A ring in a colour of its own separates a mascot robot's shoes from its skirt and holds the ultrasonic sensor that looks ahead. It fills the height from 82 to 99 mm above the floor. Positions are in mm from the robot's middle, y to the rear: M3 screws run up from the shoes into the skirt at (±58, −79) and (±58, 77), and round each of them both neighbours have a socket 1.5 deep, 7 wide and 7.8 long towards the middle. The shoes' top edge is 262 wide, the skirt's lower edge 244. The sensor is a 14 mm cylinder with a 17 mm collar at its rear; its axis lies at height 99 on the middle line, and its collar starts at y = −68. About the same axis the skirt's lower edge has a half-round notch, 19.5 mm across, open to the front. The clamped screws and a visitor's touch are the only loads. Fifty are needed each year.

The band is a low, slightly tapering ring with a sensor mount in its front. It has its own colour, which is easiest to spray cleanly on a separate piece. At fifty a year it is sintered in PA12.

Its wall is 2.5 mm thick. It is 256 mm wide at the bottom, a 3 mm step inside the shoes' edge on each side, and 244 mm at the top, flush with the skirt.

Four columns of 9 mm carry the screws' clamping force straight from shoes to skirt, and ribs tie them to the wall. Each ends in a 6.5 mm spigot, 1.5 mm long, above and below. In the 7 mm sockets these centre all three covers. The screw holes are slots towards the middle, like the sockets, so rings that shrink differently still go together.

The sensor sits in a tube of 19 mm outside and 14.5 mm inside, 14 mm long. Half of it stands above the band's top edge, in the skirt's notch, with 0.25 mm of play all round. The sensor goes in from behind until its collar meets the tube, and is glued there.

The part in build123d (millimetres):

```python
"""Band."""

import math
from functools import cache
from itertools import pairwise
from build123d import *

BAND_Z = 82
SKIRT_Z = 99
NECK_Z = 367
CROWN_Z = 500
BAND = ((BAND_Z, 128, 100, 99, -17, 2.7, 18), (SKIRT_Z, 122, 94, 95, -15, 2.7, 16))
HEAD = ((NECK_Z + 2, 90, 70, 68, 0, 3, 0), (392, 89, 70, 67, 0, 3.1, 0), (415, 88, 69, 66, 0, 3.1, 0), (438, 86, 68, 63, -1, 3.1, 0), (458, 82, 66, 59, -3, 3.1, 0),
        (475, 74, 61, 52, -4, 3, 0), (488, 61, 52, 41, -5, 2.8, 0), (496, 43, 38, 27, -6, 2.5, 0), (CROWN_Z, 18, 19, 7, -6, 2.2, 0))
BACK_FULLNESS = 2.6  # the back's sections
WALL = 2.5
PLAY = 0.25
SONAR_D, SONAR_BOSS_D, SONAR_Y, SONAR_L = 14, 19, -82, 14
BAND_BOLTS = [(s * 58, y) for s in (1, -1) for y in (-79, 77)]
BAND_PILOT = 1.5
BAND_PILOT_D = 6.5
SHRINK_ROOM = 0.8  # the base shells' screw holes and sockets are slots, so much longer than wide, which point to the middle: the shells may shrink unequally and stay centred
M3 = 3.4
UP = (Align.CENTER, Align.CENTER, Align.MIN)


def outline(z, half, front, back, widest, full, hollow):
    """One level section of the body: a full oval whose front may dip between the legs."""
    points = []
    for k in range(36):
        c, s = math.cos(math.radians(90 + 10 * k)), math.sin(math.radians(90 + 10 * k))
        power, reach, dip = (full, front + widest, hollow) if s < 0 else (min(full, BACK_FULLNESS), back - widest, 0)
        r = (abs(c) ** power + abs(s) ** power) ** (-1 / power)
        points.append((half * r * c, widest + reach * r * s + dip * math.exp(-((r * c / 0.3) ** 2)), z))
    points = [Vector(p) for p in points * 2]
    ways = {k: (points[k + 1] - points[k - 1]) * (2 / 3) - (points[k + 2] - points[k - 2]) / 12 for k in (5, 13, 23, 31, 41)}
    return Wire([Edge.make_spline(points[a : b + 1], [ways[a], ways[b]], parameters=list(range(b - a + 1)), scale=False) for a, b in pairwise(ways)])


def inset(rows, wall):
    """The rows of the surface that lies one wall further in; under the crown they sink as well."""
    out = []
    for k, row in enumerate(rows):
        a, b = rows[max(k - 1, 0)], rows[min(k + 1, len(rows) - 1)]
        slopes = [(a[i] - b[i]) / (b[0] - a[0]) for i in (1, 2, 3)]
        sink = wall * slopes[1] / math.hypot(1, slopes[1]) if rows is HEAD and k else 0
        out.append((row[0] - sink, *(size - wall * math.hypot(1, s) + sink * s for size, s in zip(row[1:4], slopes)), *row[4:]))
    return out


@cache
def skin(rows, wall=0):
    return Solid.make_loft([outline(*row) for row in inset(rows, wall)])


def tied_bosses(plane, points, d, length, middle=(0, 0), reach=25):
    """Round bosses on a plane, each with a rib that runs outward into the wall."""
    with BuildPart() as bosses:
        with BuildSketch(plane):
            for x, y in points:
                with Locations(Pos(x, y) * Rot(0, 0, math.degrees(math.atan2(y - middle[1], x - middle[0])))):
                    Circle(d / 2)
                    Rectangle(reach, WALL + 0.5, align=(Align.MIN, Align.CENTER))
        extrude(amount=length)
    return bosses.part


def pins(plane, points, d, length):
    """Round bosses or holes that start on a plane and run along its normal."""
    with BuildPart() as rounds:
        with BuildSketch(plane):
            with Locations(*points):
                Circle(d / 2)
        extrude(amount=length)
    return rounds.part


def radial_slots(z, points, width, length):
    """Upright slots from that height, each pointing to the robot's middle."""
    with BuildPart() as slots:
        with BuildSketch(Plane.XY.offset(z)):
            for x, y in points:
                with Locations((x, y)):
                    SlotCenterToCenter(SHRINK_ROOM, width, rotation=math.degrees(math.atan2(y, x)))
        extrude(amount=length)
    return slots.part


@cache
def make_band():
    with BuildPart() as room:
        add(skin(BAND, WALL))
        add(tied_bosses(Plane.XY.offset(BAND_Z), BAND_BOLTS, 9, SKIRT_Z - BAND_Z), mode=Mode.SUBTRACT)
    with BuildPart() as band:
        add(skin(BAND))
        add(room.part, mode=Mode.SUBTRACT)
        add(pins(Plane.XY.offset(BAND_Z - BAND_PILOT), BAND_BOLTS, BAND_PILOT_D, SKIRT_Z - BAND_Z + 2 * BAND_PILOT))
        add(radial_slots(BAND_Z - BAND_PILOT, BAND_BOLTS, M3, SKIRT_Z - BAND_Z + 2 * BAND_PILOT), mode=Mode.SUBTRACT)
        with Locations(Pos(0, SONAR_Y, SKIRT_Z) * Rot(-90, 0, 0)):
            Cylinder(SONAR_BOSS_D / 2, SONAR_L, align=UP)
            Cylinder(SONAR_D / 2 + PLAY, SONAR_L, align=UP, mode=Mode.SUBTRACT)
    return band.part


result = make_band()
```
